- Stiffens and hinges the plastic lid of a delivery robot's cargo space. 300 a year.
- Datum: hinge axis, lid shut; x rearward, z up (mm).
- Hinge: 8 mm pins in fork slots 4.5 wide at y ±110.5, with bushes of 10 outside diameter.
- Drive: the right link's pin, with the same bush, at x 50, z −42, up to 400 N as it drives, and up to 750 N when the open lid is pushed down, where the actuator's clutch slips. Left: a damper on M6 at the same place.
- Stops: 8 mm fork pins at x 28, z −77, to be met at 83° open.
- Lid liner: top face z −27; M5 at x 130/325/525, y ±80. Stop button's nut at x 296: 44 mm access.
- A fixed shell's edge at x 26.5, z 10 to 13, must stay clear through the swing.
- With the lid open at 80°, the actuator's eye, 8 in radius, stands in the right arm's plane at x 56, z −38, and must stay clear.
- The lid's skin starts at x 29.5, inside z 10. Its front edge must give to a hand.
- A 100 N push on the open lid acts 629 from the hinge.

Stiffener and hinge arms make one folded channel in 3 mm 5052, so no joint lies between stiffener and hinge. The web is glued and screwed to the liner. Its upright ribs, up to 31 mm high, stiffen the lid and run on as the arms.

The arms are goosenecks: they dip 34 mm below the hinge, so the fixed shell's edge passes through the hollow as the lid opens. The bar there is 28 mm high. The push puts 50 N × 0.59 m = 30 N m into each arm: 75 MPa in the full bar and about 100 MPa beside the link pin's hole, against a yield of about 190 MPa. A push down on the open lid meets the right link alone, which gives way at 750 N. The link's lever about the hinge is longest with the lid half open, 65 mm. That is 750 × 65 / 629 = 78 N at the lid's end, and 78 N × 0.58 m = 45 N m in the right arm: about 150 MPa beside the hole.

A tail on each arm has a round notch that lands on the stop pin, 82 mm from the hinge. Each pin then takes 100 × 629 / 82 / 2 = 384 N.

The tail is slenderest at the inner corner beside the notch, where it is 12.5 mm high and the corner has a 2 mm radius. There 384 N × 11 mm = 4.2 N m makes about 60 MPa with the pull along the tail, and if one tail lands first, it takes up to twice that, about 120 MPa, and holds. With a height of 7.6 mm and a sharp corner it would be about 145 MPa, and a tail that lands first would yield. A tail that lands first also brings the whole push into its arm, in the right one up to about 200 MPa beside the link pin's hole. So at assembly the notch that lands first must be filed until both tails touch their pins.

The full-height ribs start 75 mm behind the skin's front edge, so the skin can give. A 47 mm hole clears the button's spanner. The bush seats are reamed in line after folding, as bends scatter.

The part in build123d (millimetres):

```python
"""Lid bracket."""

from functools import cache
from build123d import *

SIDES = (-1, 1)
SHEET = 3
BEND_R = 3
OUT_R = SHEET + BEND_R
WALL = 3
CEILING_Z = 588
STOP_X = 136
STOP_ACCESS = 44  # for a socket spanner on the button's nut
HINGE_X = -160
HINGE_Z = 618
LID_STOP = 83
LID_STOP_AT = (28, -77)
ARM_Y, ARM_W, ARM_FOOT, ARM_BAR, ARM_X, ARM_NECK, TAIL_TIP = 108.5, 16, 556, 28, (-122, -78), 29, 9
ARM_HEEL = (-184, 570)  # it clears the actuator's eye when the lid is open
WEB_X, WEB_WINDOW_Y, RIB_TOP, RIB_FROM = (-50, 385), 62, 622, -55
CRANK_X = -110
CRANK_Z = 576
LID_BUSH = (8, 10, 4, 15, 1)
WEB_SCREWS = [(x, y) for x in (-30, 165, 365) for y in (-80, 80)]
CLEAR = {3: 3.4, 4: 4.5, 5: 5.5, 6: 6.6, 8: 9}
CLINCH = {4: (5.4, 7.9), 5: (6.4, 8.7)}
X, Y, Z = Vector(1, 0, 0), Vector(0, 1, 0), Vector(0, 0, 1)


def facing(origin, normal, x_dir=None):
    """The plane at origin that looks along normal."""
    normal = Vector(normal).normalized()
    x_dir = Vector(x_dir) if x_dir is not None else Y if abs(normal.X) > 0.7 else X
    return Plane(origin, x_dir - normal * x_dir.dot(normal), normal)


def xz(y):
    """Sketch coordinates x and z at that y; it looks toward -y."""
    return Plane.XZ.offset(-y)


def slab(x0, x1, y0, y1, z0, z1):
    return Solid.make_box(abs(x1 - x0), abs(y1 - y0), abs(z1 - z0), Plane((min(x0, x1), min(y0, y1), min(z0, z1))))


def rod(d, start, way, length):
    return Solid.make_cylinder(d / 2, length, facing(start, way))


def outline(points, plane=Plane.XY, radius=0):
    """A face through points (u, v) or (u, v, corner radius)."""
    face = Face(Wire.make_polygon([(p[0], p[1], 0) for p in points]))
    for p in points:
        if r := (p[2] if len(p) > 2 else radius):
            face = face.fillet_2d(r, [face.vertices().sort_by_distance((p[0], p[1], 0))[0]])
    return plane.location * (face if face.normal_at().Z > 0 else -face)


def rounded(u0, u1, v0, v1, r, plane=Plane.XY):
    return outline([(u0, v0), (u1, v0), (u1, v1), (u0, v1)], plane, r)


def drill(plane, points, d, depth):
    """Holes into the plane, from 1 above it."""
    add([rod(d, plane.from_local_coords((*p, 1)), -plane.z_dir, depth + 1) for p in points], mode=Mode.SUBTRACT)


def elbow(centre, start, end, length, t=SHEET, r=BEND_R):
    """A square bend about a line through centre, from the radius start to the radius end; length is (from, to) along start x end."""
    centre, start, axis = Vector(centre), Vector(start), Vector(start).cross(Vector(end))
    corners = [centre + start * a + axis * b for a, b in ((r, length[0]), (r + t, length[0]), (r + t, length[1]), (r, length[1]))]
    return Solid.revolve(Face(Wire.make_polygon(corners)), 90, Axis(centre, axis))


FAR = 400
WEB_Z = CEILING_Z + WALL


@cache
def make_lid_bracket():
    """A channel that stiffens the lid, drawn with the hinge's axis at x = -160, z = 618. Its ribs run on as gooseneck arms, which swing round the fixed shell's edge, and end in tails that land on the forks' stop pins.
    The ribs keep away from the skin's front edge, so that it gives to a hand."""
    root, flat, neck, r = WEB_Z + OUT_R, ARM_Y - BEND_R, ARM_FOOT + ARM_BAR, ARM_W / 2
    seat = Vector(*LID_STOP_AT).rotate(Axis.Z, -LID_STOP)
    out, over, notch = seat.normalized(), seat.normalized().cross(Z), seat + Vector(HINGE_X, HINGE_Z)
    tail = [(p.X, p.Y, corner) for p, corner in ((notch + out * TAIL_TIP + over * 21, 8), (notch + out * TAIL_TIP + over, 2), (notch - out * TAIL_TIP + over, 2))]
    arm = [(WEB_X[1], root), (WEB_X[1], root + 12, 5), (0, RIB_TOP), (RIB_FROM, RIB_TOP), (ARM_X[1] - 8, RIB_TOP - 8, 30), (ARM_X[0] + 8, neck, 10), (HINGE_X + r - 1, neck, 6), (HINGE_X + r - 1, HINGE_Z),
           (HINGE_X - r + 2, HINGE_Z + 3), (HINGE_X + r - 1 - ARM_NECK, HINGE_Z - 15, 12), *tail, (*ARM_HEEL, 12), (ARM_HEEL[0] + 12, ARM_FOOT, 12), (ARM_X[1], ARM_FOOT, 4), (ARM_X[1] + 5, WEB_Z + 2, 18), (WEB_X[0] - 3, WEB_Z + 2), (WEB_X[0] - 3, root)]
    web = Plane.XY.offset(WEB_Z)
    with BuildPart() as bracket:
        add(slab(*WEB_X, -flat, flat, WEB_Z, WEB_Z + SHEET))
        for span in ((WEB_X[0] + 30, STOP_X - 36), (STOP_X + 36, WEB_X[1] - 30)):
            extrude(rounded(*span, -WEB_WINDOW_Y, WEB_WINDOW_Y, 15, web), SHEET, mode=Mode.SUBTRACT)
        for side in SIDES:
            add(elbow((0, side * flat, root), -Z, Y * side, sorted(side * x for x in WEB_X)))
            extrude(outline(arm, xz(side * ARM_Y)), SHEET, dir=Y * side)
            add(rod(ARM_W, (HINGE_X, side * ARM_Y, HINGE_Z), Y * side, SHEET))
        drill(xz(-FAR), [(HINGE_X, HINGE_Z)], LID_BUSH[1], 2 * FAR)
        drill(xz(-FAR), [(notch.X, notch.Y)], LID_PIN_BORE + 0.2, 2 * FAR)
        drill(xz(ARM_Y), [(CRANK_X, CRANK_Z)], LID_BUSH[1], SHEET)
        drill(xz(-ARM_Y - SHEET), [(CRANK_X, CRANK_Z)], CLEAR[6], SHEET)
        drill(Plane.XY.offset(WEB_Z + SHEET), WEB_SCREWS, CLINCH[5][0], SHEET)
        drill(Plane.XY.offset(WEB_Z + SHEET), [(STOP_X, 0)], STOP_ACCESS + 3, SHEET)
    return bracket.part


LID_PIN_BORE = 8

result = make_lid_bracket()
```
